Please design the shaft of a small outrunner motor that drives a propeller directly. Heights are from the motor's mounting face.

It runs in two ball bearings with 6 mm bores, at 1.5 to 5.5 and 11 to 15. They are preloaded by a soft washer above, so their inner rings must slide on the shaft by hand. An M3 x 6 screw with a 0.8 mm washer, put in from below, keeps the shaft from being pulled out. The rotor's aluminium cap has a 6 mm H7 bore from 16.35 to 21.3 and must drive the shaft without slip.

On top sits a propeller with a 5.1 mm bore and a 13 mm hub, 7 mm high. A standard M5 lock nut, 6.5 mm high, clamps it.

Peak torque is 0.3 N m, thrust 25 N upward, speed 21,500 rpm. Outdoor use; 8,000 a year.

One diameter cannot both slide in the bearings and grip the cap, so there are two. The journal is 5.99 mm and goes in by hand. The cap's seat is 6.035 mm, a press fit over 3.65 mm. To carry 0.3 N m it needs 300 / (0.12 x π x 6.035² / 2 x 3.65) = 12 MPa of pressure.

I choose 420 stainless bar, bought quenched and tempered to 800 MPa and turned from both ends. The journal and the cap's seat are ground. Nothing is hardened afterwards: the wall round the M3 thread is only 1.5 mm, so induction heat would harden that thread too. Under the flange a 5.6 mm undercut lets the grinding wheel run out.

The flange is 14 mm across and 1.2 mm thick. It rests on the cap and carries the hub. Friction under the hub drives the propeller, which takes roughly 300 / (0.15 x 4.5) = 440 N of clamping. In the stud's 3.9 mm thread relief that is 37 MPa.

The stud ends at 36.5 mm, 0.5 mm above the nut. The lower end is tapped M3, 7 mm deep.

The part in build123d (millimetres):

```python
"""Motor shaft."""

from build123d import *

LEAD_IN = 0.3
TUBE_TOP = 15
BEARING_BORE = 6
LOWER_BEARING_Z = 1.5
CAP_SEAT_D = BEARING_BORE + 0.035
JOURNAL_D = BEARING_BORE - 0.01  # ground to between 5.985 and 5.99, under the bearings' smallest bore of 5.992: it slides in by hand, so that the soft washer can load them and the rotor comes off
CAP_TOP = 21.3
SHIM_T = 0.2
CUSHION_T = 1.5
CUSHION_SQUEEZE = 0.35
HUB_BOSS_Z = TUBE_TOP + SHIM_T + CUSHION_T - CUSHION_SQUEEZE
SEAT_D, SEAT_Z = 14, 22.5
STUD_D = 5
SHAFT_TOP = 36.5
STUD_THREAD_Z, STUD_RELIEF_D, STUD_RELIEF_W = 28, 3.9, 1.6
SHAFT_TAP_DEEP = 7
SHAFT_DRILL_DEEP = 9
UNDERCUT_D, UNDERCUT_W = 5.6, 1  # run-out for the grinding wheel under the flange


def turned(profile):
    """The half section of a round piece, from points (diameter, z)."""
    return Face(Wire.make_polygon([(d / 2, 0, z) for d, z in profile]))


relief = STUD_THREAD_Z - STUD_RELIEF_W
with BuildPart() as shaft:
    revolve(turned([(3, LOWER_BEARING_Z), (JOURNAL_D - 2 * LEAD_IN, LOWER_BEARING_Z), (JOURNAL_D, LOWER_BEARING_Z + LEAD_IN),
                    (JOURNAL_D, HUB_BOSS_Z), (CAP_SEAT_D, HUB_BOSS_Z + LEAD_IN), (CAP_SEAT_D, CAP_TOP - UNDERCUT_W),
                    (UNDERCUT_D, CAP_TOP - UNDERCUT_W), (UNDERCUT_D, CAP_TOP), (SEAT_D, CAP_TOP), (SEAT_D, SEAT_Z),
                    (STUD_D, SEAT_Z), (STUD_D, relief), (STUD_RELIEF_D, relief), (STUD_RELIEF_D, STUD_THREAD_Z),
                    (STUD_D, STUD_THREAD_Z), (STUD_D, SHAFT_TOP - 0.6), (STUD_D - 1.2, SHAFT_TOP), (0, SHAFT_TOP),
                    (0, LOWER_BEARING_Z + SHAFT_DRILL_DEEP + 0.45), (2.5, LOWER_BEARING_Z + SHAFT_DRILL_DEEP),
                    (2.5, LOWER_BEARING_Z + SHAFT_TAP_DEEP), (3, LOWER_BEARING_Z + SHAFT_TAP_DEEP)]), Axis.Z)

result = shaft.part
```
